Design the fork of a hand lever that slides a 70 mm round sleeve on a collet indexer. Sizes are from the pivot axis and the lever's centre planes.

- Swing: 17°, from 7° toward the machine table (shut) to 10° away. The table is 29 mm from the pivot axis.
- Pivots: a 5.96 mm pin each side, 7 mm long, with shoulders 44.3 mm from centre.
- Sleeve axis: 30 mm out. Two 10 mm rollers on 5 × 12 mm dowels drive it there; their outer faces are 36.3 mm from centre.
- Grip: seats 102 mm out, M10 stud 13 mm long, 98 mm long, 22 mm thick. Shut, it must clear the table.
- Hand force: 150 N, 170 mm out.
- Stop: a fixed 7 mm tip ends 40.5 mm right of centre. With the lever shut it lies 46 mm out, 1.5 mm tableward. It halts the fork about 1° past shut.
- Room beyond the pivot: 9.5 mm.
- Ring: 104 mm across, round the sleeve axis, on the side away from the table. Its near face is 25 mm from the pivot axis. The open fork must clear it.
- Coolant and knocks; 500 a year.

A curved fork with a round neck at 500 a year suits a sand casting, parted along its middle plane with 2° of draft. Ductile iron takes the knocks that a hand lever gets.

The arms are machined to 7.5 mm thick, from 36.5 to 44 mm off centre. That leaves 0.2 mm beside the rollers and 0.3 mm at the pivot shoulders. Pivot and dowel holes run in line through both arms. The bow passes 75 mm out, 10 mm beyond the sleeve. At 10° open the neck's root, 86 mm out and 10 mm in radius, comes to 83 mm out and 24.8 mm up. The ring's edge is 82 mm out and 25 mm up, so the gap is only about 1 mm, and the cast neck must not come out thicker there.

A straight grip would hit the table. Its seat is 18 mm up when shut, and at 7° down its end would drop 12 mm more, leaving 6 mm for a half thickness of 11 mm. The seat is therefore turned 12° away from the table, and the grip rises at 5°.

The stop tip enters a slot 9 mm wide and 4 mm deep in the right arm, open toward the table. Its 1 mm of clearance gives 1.2° past shut. Behind the slot the arm is still about 5 × 16 mm: 150 N × 124 mm, shared by two arms, bends it with about 44 MPa. When the lever is pressed onto the stop, which holds only this arm, the stress is more than twice that, still safe for ductile iron.

The part in build123d (millimetres):

```python
"""Yoke."""

from math import cos, radians, sin
from build123d import *

def polar(r, angle):
    return r * cos(radians(angle)), r * sin(radians(angle))


TIGHT = 0.02
UP = (Align.CENTER, Align.CENTER, Align.MIN)
DRAFT = 1
CAST_R = 3
PIVOT_Y = 30
YOKE_BOW, YOKE_BOW_R, YOKE_R, YOKE_IN, YOKE_OUT, YOKE_H = 40, 35, 46, 36.5, 44, 16
YOKE_L, NECK_ROOT_D, NECK_END_D, GRIP_ANGLE, GRIP_RISE = 102, 20, 21, 12, 1.5
STUD_TAP = 15.5
STUD_DRILL = 18
ROLLER_PIN_D = 5
PIVOT_D = 6
REST_AT = (40.5, -46, -1.5)
REST_W = 9
REST_FLOOR = 40
GRIP_PLANE = Plane((0, -YOKE_L, GRIP_RISE), x_dir=(1, 0, 0), z_dir=(0, *polar(1, 180 - GRIP_ANGLE)))


def hole(at, way, *steps):
    """A stepped hole; each step is (diameter, depth)."""
    with Locations(Plane(at, z_dir=way)):
        for d, depth in steps:
            Cylinder(d / 2, depth, align=UP, mode=Mode.SUBTRACT)


def level(edges, z):
    return [e for e in edges if all(abs((e @ t).Z - z) < 1e-4 for t in (0, 0.5, 1))]


def yoke_blank():
    """The yoke as cast, parted at z = 0, with stock on the arms and on the neck's end."""
    with BuildPart() as blank:
        with BuildSketch() as plan:
            SlotCenterPoint((0, 0), (0, -YOKE_BOW), 2 * YOKE_R)
            with Locations((0, -YOKE_L + 4)):
                Rectangle(NECK_ROOT_D - 6, YOKE_BOW, align=(Align.CENTER, Align.MIN))
            fillet(plan.vertices().group_by(Axis.Y)[1], 14)
            SlotCenterPoint((0, 0), (0, -YOKE_BOW), 2 * YOKE_BOW_R, mode=Mode.SUBTRACT)
            split(bisect_by=Plane.XZ.offset(-YOKE_H / 2))
            fillet(plan.vertices().group_by(Axis.Y)[-1], 5)
        extrude(amount=YOKE_H / 2, taper=2 * DRAFT)
        fillet(level(blank.edges(), YOKE_H / 2), CAST_R)
        mirror(about=Plane.XY)
        with BuildSketch():
            Polygon((0, -YOKE_L - 4), (NECK_END_D / 2, -YOKE_L - 3.5), (NECK_ROOT_D / 2, -YOKE_BOW - YOKE_R),
                    (YOKE_H / 4, -YOKE_BOW - YOKE_IN), (0, -YOKE_BOW - YOKE_IN), align=None)
        revolve(axis=Axis.Y)
    return blank.part


with BuildPart() as yoke:
    add(yoke_blank())
    with BuildSketch():
        Rectangle(2 * YOKE_OUT, 3 * YOKE_L)
        Rectangle(2 * YOKE_IN, 2 * YOKE_BOW, mode=Mode.SUBTRACT)
    extrude(amount=YOKE_H, both=True, mode=Mode.INTERSECT)
    split(bisect_by=GRIP_PLANE, keep=Keep.BOTTOM)
    hole(GRIP_PLANE.origin, -GRIP_PLANE.z_dir, (10, STUD_TAP), (8.5, STUD_DRILL))
    for y, d in ((0, PIVOT_D), (-PIVOT_Y, ROLLER_PIN_D - TIGHT)):
        hole((-YOKE_R, y, 0), (1, 0, 0), (d, 2 * YOKE_R))
    with BuildSketch(Plane.YZ.offset(REST_FLOOR)):
        SlotCenterPoint((REST_AT[1], -YOKE_H / 2), REST_AT[1:], REST_W)
    extrude(amount=YOKE_OUT - REST_FLOOR, mode=Mode.SUBTRACT)

result = yoke.part
```
